Design the blade that whirls and flashes above a small spinner lure. Measure from the centre of its hanging point, with the lure towed forwards.

- It hangs on a 5 mm split ring, two turns of 0.5 mm wire, on a free-turning swivel, and must swing on that ring without binding.
- It must start to spin on a slow retrieve, about 0.5 m/s.
- The hook points lie 17.8 mm behind the hanging point. Trailing straight, the blade ends within 5 mm of them and not beyond.
- The swivel's axis runs 14 mm above the back of the lure's body, which the whirling blade must not touch.
- It should flash gold, and survive bites and wet storage.
- Quantity: 100,000 a year.

A slow start calls for a broad, cupped face, so I choose the round Colorado outline, 13.6 mm wide and 18.4 mm long. Its end lies 15.5 mm behind the hole, 2.3 mm short of the hook points. At 35° off the axis the blade reaches 10 to 11 mm out from it, inside the 14 mm available.

The material is C260 brass strip, 0.5 mm thick, which cups without cracking. It is blanked, cupped, trimmed and pierced, then tumbled and plated gold. The cup is a shallow dome about 2 mm deep, curved at 22 mm radius along the blade and 13 mm across, with no undercut to hold it in the press.

The ring's two turns are about 1 mm thick together, so a 2.8 mm hole leaves them loose. About 1.3 mm of brass remains between hole and edge at the narrowest. The hole's edge is rounded 0.2 mm on the hollow side.

CAD program (FreeCAD, mm):

```python
"""Blade."""

import FreeCAD as App
import Part
from FreeCAD import Vector
from math import acos, degrees, sqrt

BLADE_T, BLADE_HOLE_D, BLADE_HOLE_EDGE_R = 0.5, 2.8, 0.2
BLADE_TIP_R, BLADE_FLANK_R, BLADE_END_R, BLADE_WIDEST = 2, 14, 6.8, 8.7
CUP_CROWN, CUP_R_ALONG, CUP_R_ACROSS = 7, 22, 13

Y = Vector(0, 1, 0)
Z = Vector(0, 0, 1)


def blade_outline():
    flank_y = BLADE_FLANK_R - BLADE_END_R
    tip_x = BLADE_WIDEST - sqrt((BLADE_FLANK_R - BLADE_TIP_R) ** 2 - flank_y**2)
    # where the tip's arc runs into the flanks
    a = degrees(acos(flank_y / (BLADE_FLANK_R - BLADE_TIP_R)))
    return Part.Wire([
        Part.makeCircle(BLADE_END_R, Vector(BLADE_WIDEST, 0, 0), Z, -90, 90),
        Part.makeCircle(BLADE_FLANK_R, Vector(BLADE_WIDEST, -flank_y, 0), Z, 90, 90 + a),
        Part.makeCircle(BLADE_TIP_R, Vector(tip_x, 0, 0), Z, 90 + a, 270 - a),
        Part.makeCircle(BLADE_FLANK_R, Vector(BLADE_WIDEST, flank_y, 0), Z, 270 - a, 270),
    ])


def blade_cup(outward):
    """The dome whose skin lies so far outside the middle of the blade's thickness."""
    centre = Vector(CUP_CROWN, 0, -sqrt(CUP_R_ALONG**2 - CUP_CROWN**2))
    r = CUP_R_ACROSS + outward
    y = CUP_R_ALONG - CUP_R_ACROSS
    up = Vector(-1, 0, 1).normalize()
    start = centre + up * y - Y * r
    top = centre + up * (y + r)
    end = centre + up * y + Y * r
    profile = Part.Wire([Part.Arc(start, top, end).toShape(), Part.makeLine(end, start)])
    return Part.Face(profile).revolve(centre, Y, 90)


blank = Part.Face(blade_outline()).extrude(Vector(0, 0, 2 * BLADE_END_R))
blank.translate(Vector(0, 0, -BLADE_END_R))
hole = Part.makeCylinder(BLADE_HOLE_D / 2, 2 * BLADE_END_R, Vector(0, 0, -BLADE_END_R))

blade = blank.cut(hole).common(blade_cup(BLADE_T / 2)).cut(blade_cup(-BLADE_T / 2))

below_hole = Vector(0, 0, -BLADE_T)
hole_edge = min(blade.Edges, key=lambda e: e.CenterOfMass.distanceToPoint(below_hole))
blade = blade.makeFillet(BLADE_HOLE_EDGE_R, [hole_edge])  # rolled in by the punch, on the hollow side

result = blade
Part.show(result)
```
